This part closes a DN 100 reaction vessel under full vacuum and carries four ground sockets; 2,000 are needed a year. Measured from the centre of its sealing face, z up, the socket mouths lie at (0, 0, 95) and (0, −40, 74.5) mm, upright, and at (±50.5, 0, 83.5) mm, leaning 15° outward. The one at y = −40 is NS 14/23 (mouth 14.5, 23 long), the rest NS 29/32 (mouth 29.2, 32 long), all tapering 1:10 on diameter. The vessel's flange is 138 mm outside with a 100 mm bore and holds an O-ring on a 110 mm circle; a band clamp grips a 5.5 mm rim with a 20° back. Stopper clamps hook under lips 36 mm across and 7 deep over a 32 mm neck, on the small socket 21.5, 6.5 and 18 mm. Contents are acids and solvents at −50 to 230 °C, and must stay visible.

Acids, 230 °C and a clear view call for borosilicate 3.3. Leaning necks with undercut lips can't leave a press mould, so heavy tube is tooled on a glass lathe, the sockets are fused on, and the piece is annealed and ground.

A flat 5 mm top over the 100 mm bore would see about 12 N/mm² under vacuum, above the 7 I allow. The same wall as a dome of 130 mm radius carries 0.1 × 130/(2 × 5) = 1.3 N/mm², mostly in compression. A 14 mm knuckle leads into the short wall. The neck roots are blended by 4 mm outside, 1.5 at the centre, and 3 mm inside.

Under each large socket the bore widens from 26 to 29 mm, and under the small one from 12.2 to 15, so a grinding cone can run through. The sealing face is plain and flat, since the vessel has the O-ring. The thinnest glass is about 1.8 mm, just under the large lips.

The model, in CadQuery:

```python
"""Lid."""

from math import asin, cos, radians, sin, tan
import cadquery as cq

FLANGE_D, BORE_D = 138, 100  # DN 100 flat flange
FLANGE_EDGE, FLANGE_BACK = 5.5, 20  # thickness of the rim, slope of the back
FACE_R, BACK_R = 1.5, 2.5  # edges of the ground face and of the back
WALL = 5
WALL_TOP, KNUCKLE_R, CROWN_R = 19, 14, 130  # dished head
LID_HEIGHT = 95
SIDE_X, SIDE_Z, LEAN = 50.5, 83.5, 15  # mouths of the leaning necks
FRONT_Y, FRONT_Z = -40, 74.5  # mouth of the small neck
ROOT_R = (4, 4, 4, 1.5)  # blends at the roots of the necks: left, right, front, centre
ROOT_INSIDE_R = (3, 3, 3, 3)
TAPER = 1 / 10  # NS ground joints, on the diameter
LARGE = dict(mouth=29.2, ground=32,  # NS 29/32
             lip_d=36, lip_h=7, socket_d=32, tube_d=34)
SMALL = dict(mouth=14.5, ground=23,  # NS 14/23
             lip_d=21.5, lip_h=6.5, socket_d=18, tube_d=20)
TUBE_WALL, FLARE = 2.5, 3  # the tube under each socket, and the length over which it widens
STEP_R = 0.5
RIM_R = 1
LEAD_IN = 0.5  # at the sockets' mouths
CENTRE = cq.Location((0, 0, LID_HEIGHT))
LEFT = cq.Location((-SIDE_X, 0, SIDE_Z), (0, 1, 0), -LEAN)
RIGHT = cq.Location((SIDE_X, 0, SIDE_Z), (0, 1, 0), LEAN)
FRONT = cq.Location((0, FRONT_Y, FRONT_Z))
NECKS = [(LEFT, LARGE, 60), (RIGHT, LARGE, 60), (FRONT, SMALL, 52), (CENTRE, LARGE, 62)]  # mouth, joint, length down into the room


def rounding(a, corner, b, radius):
    """Start, middle and end of the arc that rounds a corner between the points a and b."""
    corner = cq.Vector(*corner)
    u = (cq.Vector(*a) - corner).normalized()
    v = (cq.Vector(*b) - corner).normalized()
    half = u.getAngle(v) / 2
    arc = (corner + u * (radius / tan(half)),
           corner + (u + v).normalized() * (radius / sin(half) - radius),
           corner + v * (radius / tan(half)))
    return [(p.x, p.y) for p in arc]


def turned(profile):
    """A solid of revolution: (r, z) is a corner, (r, z, R) a rounded one, (r, z, rm, zm) ends an arc through (rm, zm)."""
    points = [(0, profile[0][1]), *profile, (0, profile[-1][1])]
    section = cq.Workplane("XZ").moveTo(*points[0])
    for a, p, b in zip(points, points[1:], points[2:] + points[:1]):
        if len(p) == 4:
            section = section.threePointArc(p[2:], p[:2])
        elif len(p) == 3:
            start, middle, end = rounding(a[:2], p[:2], b[:2], p[2])
            section = section.lineTo(*start).threePointArc(middle, end)
        elif p != a[:2]:
            section = section.lineTo(*p)
    return section.close().revolve(360, (0, 0, 0), (0, 1, 0))


def dome(inset):
    """Top of the wall, knuckle and crown, inset from the outside."""
    hub, knuckle, crown = BORE_D / 2 + WALL - KNUCKLE_R, KNUCKLE_R - inset, CROWN_R - inset
    turn = asin(hub / (CROWN_R - KNUCKLE_R))
    centre, half = WALL_TOP - hub / tan(turn), (radians(90) + turn) / 2
    return [(hub + knuckle, WALL_TOP),
            (crown * sin(turn), centre + crown * cos(turn), hub + knuckle * sin(half), WALL_TOP + knuckle * cos(half)),
            (0, centre + crown, crown * sin(turn / 2), centre + crown * cos(turn / 2))]


def body_outside():
    root = BORE_D / 2 + WALL
    back = (FLANGE_D / 2 - root) * tan(radians(FLANGE_BACK))
    return [(0, 0), (FLANGE_D / 2, 0, FACE_R), (FLANGE_D / 2, FLANGE_EDGE, BACK_R), (root, FLANGE_EDGE + back, WALL), *dome(0)]


def body_inside():
    return [(BORE_D / 2 + 2, -1), (BORE_D / 2, 1, FACE_R), *dome(WALL)]


def cone_r(j, z):
    return (j["mouth"] + TAPER * z) / 2


def neck_outside(j, length):
    tube, socket, lip = j["tube_d"] / 2, j["socket_d"] / 2, j["lip_d"] / 2
    return [(tube, -length), (tube, -j["ground"] - FLARE, FLARE), (socket, -j["ground"], FLARE),
            (socket, -j["lip_h"], STEP_R), (lip, -j["lip_h"], STEP_R), (lip, 0, RIM_R), (0, 0)]


def neck_inside(j, length):
    bore = j["tube_d"] / 2 - TUBE_WALL
    return [(bore, -length - 3), (bore, -j["ground"] - FLARE, FLARE), (cone_r(j, -j["ground"]), -j["ground"]),
            (cone_r(j, -LEAD_IN), -LEAD_IN), (j["mouth"] / 2 + 2 * LEAD_IN, LEAD_IN)]


def necked(body, neck, blends):
    """A body of revolution with the four necks blended into it: the lid's outside, or its room."""
    part = turned(body)
    for (at, j, length), blend in zip(NECKS, blends):
        tube = turned(neck(j, length)).val().moved(at)
        old = cq.Compound.makeCompound(part.edges().vals() + tube.Edges())

        def at_root(edge):
            """Whether the edge is where the neck meets the body, not an edge of either."""
            point = cq.Vertex.makeVertex(*edge.positionAt(0.3).toTuple())
            return point.distance(old) > 1e-3

        part = part.union(tube).edges().filter(at_root).fillet(blend)
    return part


outside = necked(body_outside(), neck_outside, ROOT_R)
room = necked(body_inside(), neck_inside, ROOT_INSIDE_R)

result = outside.cut(room)
```
